Design the pinion that starts the tilt drive of a robot's wrist: 37 Nm at up to 4,000 rpm, reversing, in grease, onto a 38-tooth wheel of module 2 at 62 mm centres. Its 20 mm shaft end stands 19.5 mm out of a bearing whose inner ring is 27 mm across; from that ring's face the wheel's teeth span 4 to 24 mm, another wheel turns from 32 mm on, and a screwed washer, 26 mm across and 4 mm thick, must press on the pinion at 20 mm. A 6 x 6 x 14 key stands 2.5 mm out of the shaft; the yearly need is 1,500.

With 62 mm centres and 38 teeth on the wheel, the pinion has 24 teeth and measures 52 mm over the tips. They carry 37 / 0.024 = 1.54 kN, about 115 MPa in bending over 20 mm of width. Each tooth meets its mate more often than the wheel's do, so wear counts, and the piece is hobbed from 16MnCr5, case-hardened and ground in the bore.

The teeth must reach to 24 mm but the washer presses at 20 mm. So the front is recessed, 27 mm across and 4 mm deep, and the washer lies flush inside the gear. The broached keyway runs out into the same recess.

Toward the bearing, a 27 mm step 1 mm high touches only the inner ring. Next to it a 36 mm neck, smaller than the 43 mm tooth root, gives the hob room to leave.

A closed step would keep only 13.5 - 12.8 = 0.7 mm of wall over the keyway, and the keyway's corners would break through its chamfer. This sliver would harden right through and could chip off into the gears, so before hardening the step is milled away over the keyway, 6 mm wide and 1 mm deep; the rest of it still bears on the ring.

CAD program (build123d, mm):

```python
"""Tilt pinion."""

import math
from collections import namedtuple
from functools import cache
from build123d import *

PRESS = 0.04
JOURNAL_GRIP, END_PLAY = 0.01, 0.5  # on a ball bearing's journal, k6; behind what floats
PRESSURE_ANGLE = math.radians(20)
BACKLASH = 0.12
Key = namedtuple("Key", "width height length depth hub")  # DIN 6885 A; the depths of its ways in shaft and hub
KEY = Key(6, 6, 14, 3.5, 2.8)
SHAFT_D = 20
HUB_LENGTH = 20
HUB_D_SMALL = 34
RING_BOSS_D = 27
END_WASHER = (26, 4)
SPUR_MODULE, PINION_TEETH, WHEEL_TEETH, SPUR_W = 2, 24, 38, 20
A4_WHEEL_X = -426
A5_WHEEL_X = -454
BEARING_PLATE_X = -478
A4_STUB_D = 50
TUBE_SHAFT = (24, 35, 40)
HERE = Location()
CUT = Mode.SUBTRACT


def polar(r, angle):
    return r * math.cos(math.radians(angle)), r * math.sin(math.radians(angle))


def up(z):
    return Pos(0, 0, z)


def spin(angle):
    return Rot(0, 0, angle)


def outline(points):
    """A sketch through corners (x, y) or (x, y, radius)."""
    corners, turns = [Vector(p[0], p[1]) for p in points], []
    for k, here in enumerate(corners):
        if len(points[k]) < 3:
            turns.append([here])
            continue
        a, b = (corners[k - 1] - here).normalized(), (corners[(k + 1) % len(corners)] - here).normalized()
        radius, half = points[k][2], math.radians(a.get_angle(b)) / 2
        turns.append([here + a * (radius / math.tan(half)), here + (a + b).normalized() * (radius / math.sin(half) - radius), here + b * (radius / math.tan(half))])
    edges = []
    for turn, following in zip(turns, turns[1:] + turns[:1]):
        edges += [Edge.make_three_point_arc(*turn)] if len(turn) > 1 else []
        edges.append(Edge.make_line(turn[-1], following[0]))
    return Face(Wire(edges))


def oblong(w, h, r=0):
    return outline([(i * w / 2, j * h / 2, r)[:3 if r else 2] for i, j in ((1, 1), (-1, 1), (-1, -1), (1, -1))])


def disc(d):
    return Face(Wire.make_circle(d / 2))


def pad(sketch, z0, z1, on=HERE, mode=Mode.ADD, taper=0):
    """Extrudes a sketch, or a list of corners, from z0 to z1 of that place."""
    face = outline(sketch) if isinstance(sketch, list) else sketch
    face = face if face.normal_at().Z * (z1 - z0) > 0 else -face
    return extrude(on * up(z0) * face, abs(z1 - z0), taper=taper, mode=mode)


def turned(profile, on=HERE, mode=Mode.ADD, angles=(0, 360)):
    """Revolves corners (r, z) or (r, z, radius) about the z of that place."""
    return revolve(on * spin(angles[0]) * Rot(90, 0, 0) * outline(profile), Axis(on), angles[1] - angles[0], mode=mode)


def stepped(start, outside, inside=(), edge=0.5):
    """The profile of a turned piece from z = start on. Its steps are (diameter, up to z); standing edges are chamfered."""
    def wall(steps, way):
        points = []
        for k, (d, z1) in enumerate(steps):
            z0, r = steps[k - 1][1] if k else start, d / 2
            first, last = [edge and d and not (0 <= n < len(steps) and way * steps[n][0] > way * d) for n in (k - 1, k + 1)]
            points += [(r - way * edge, z0), (r, z0 + edge)] if first else [(r, z0)]
            points += [(r, z1 - edge), (r - way * edge, z1)] if last else [(r, z1)]
        return points

    bore = wall(inside or [(0, outside[-1][1])], -1)
    return [bore[0], *wall(outside, 1), *bore[:0:-1]]


def involute(module, teeth):
    """The outline of a spur gear with a tooth on x."""
    pitch = module * teeth / 2
    base, root, tip, step = pitch * math.cos(PRESSURE_ANGLE), pitch - 1.25 * module, pitch + module, 360 / teeth
    unwound = lambda r: math.sqrt((r / base) ** 2 - 1) - math.acos(base / r) if r > base else 0
    point = lambda r, hand: polar(r, hand * math.degrees((math.pi * module / 2 - BACKLASH) / (2 * pitch) + unwound(pitch) - unwound(r)))
    radii = [root + (tip + 0.01 - root) * k / 8 for k in range(9)]
    tooth = [Edge.make_spline([point(r, -1) for r in radii]), Edge.make_three_point_arc(point(radii[-1], -1), (radii[-1], 0), point(radii[-1], 1)),
             Edge.make_spline([point(r, 1) for r in radii[::-1]]), Edge.make_line(point(root, 1), (spin(step) * Pos(*point(root, -1))).position)]
    return Face(Wire([spin(step * k) * edge for k in range(teeth) for edge in tooth]))


def keyed_bore(d, key, z0, z1):
    """A bore with its keyway toward x, DIN 6885."""
    pad(disc(d), z0, z1, mode=CUT)
    pad(oblong(d / 2 + key.hub, key.width), z0, z1, Pos((d / 2 + key.hub) / 2, 0), CUT)


def cut_teeth(module, teeth, z0, z1):
    pad((disc(module * (teeth + 4)) - involute(module, teeth)).face(), z0, z1, mode=CUT)


def wrist_pinion(front):
    end = front - BEARING_PLATE_X
    return [(RING_BOSS_D, 1), (HUB_D_SMALL + 2, end - SPUR_W), (SPUR_MODULE * (PINION_TEETH + 2), end)], [(SHAFT_D, HUB_LENGTH), (END_WASHER[0] + 1, end)], (end - SPUR_W, end)


def wrist_wheel(bore, hub):
    return [*[(bore + 4, hub)] * bool(hub), (SPUR_MODULE * (WHEEL_TEETH + 2), hub + SPUR_W)], [(bore, hub + SPUR_W)], (hub, hub + SPUR_W)


SPUR_GEARS = {"roll_pinion": (PINION_TEETH, *wrist_pinion(A4_WHEEL_X)), "tilt_pinion": (PINION_TEETH, *wrist_pinion(A5_WHEEL_X)),
              "roll_wheel": (WHEEL_TEETH, *wrist_wheel(A4_STUB_D, 0)), "tilt_wheel": (WHEEL_TEETH, *wrist_wheel(TUBE_SHAFT[1] + JOURNAL_GRIP - PRESS, A5_WHEEL_X - SPUR_W - BEARING_PLATE_X - END_PLAY))}


@cache
def make_spur_gear(name):
    teeth, outside, inside, span = SPUR_GEARS[name]
    with BuildPart() as gear:
        turned(stepped(0, outside, inside))
        keyed_bore(inside[0][0], KEY, 0, inside[0][1])
        if outside[0][0] == RING_BOSS_D:  # the step is milled away over the keyway, where only a sliver would stand
            pad(oblong(RING_BOSS_D, KEY.width), 0, outside[0][1], Pos(RING_BOSS_D / 2, 0), CUT)
        cut_teeth(SPUR_MODULE, teeth, *span)
    return gear.part


result = make_spur_gear('tilt_pinion')
```
